- Guide wall inside an upright oil separator. It makes the incoming mixture of air and oil swirl and go down before the air can reach the filter element.
- Datum: underside of the vessel's top flange, on the vessel's axis. The wall hangs from this steel face and is never removed.
- Vessel: 261 mm inside.
- Inlet: 25 mm bore, level, 100 mm down and 95 mm off the axis. Its socket comes to 90 mm from the axis.
- Filter element: 150 mm across, reaching 210 mm down; it is drawn out upward through the flange.
- Oil surface at rest: about 320 mm down.
- Flow: 4.24 m³/min of free air at 16 bar. Both sides of the wall are at the same pressure.
- Always wet with oil at 85 °C.
- Yearly: 200.

A plain tube does the job. The jet enters beside it and circles in the ring between tube and vessel, where oil is thrown outward. The air can only leave round the tube's lower edge.

The tube is 176 mm across. That is 88 mm from the axis, which clears the inlet socket by 2 mm and leaves 11 mm round the element. The ring outside it has 29,000 mm². At 16 bar and 85 °C the air moves down there at only 0.0707 / 17 × 358 / 293 / 0.029 = 0.175 m/s, so drops can settle.

At 250 mm long, the tube ends 150 mm below the inlet and 40 mm below the element, so no spray strikes the element directly. About 70 mm remain above the oil. A much longer tube would dip in and block the air.

With no pressure difference to carry, 2 mm of S235 is enough. The sheet is rolled, seam-welded and then welded to the flange. It stays unpainted: oil protects it, and flakes of paint would end up in the oil.

The part in CadQuery (millimetres):

```python
"""Separator baffle. Its end on z = 0 meets the flange's underside, and z points down into the vessel."""

import cadquery as cq

BAFFLE_D = 176
BAFFLE_T = 2
BAFFLE_L = 250

result = (
    cq.Workplane("XY")
    .circle(BAFFLE_D / 2)
    .circle(BAFFLE_D / 2 - BAFFLE_T)
    .extrude(BAFFLE_L)
)
```
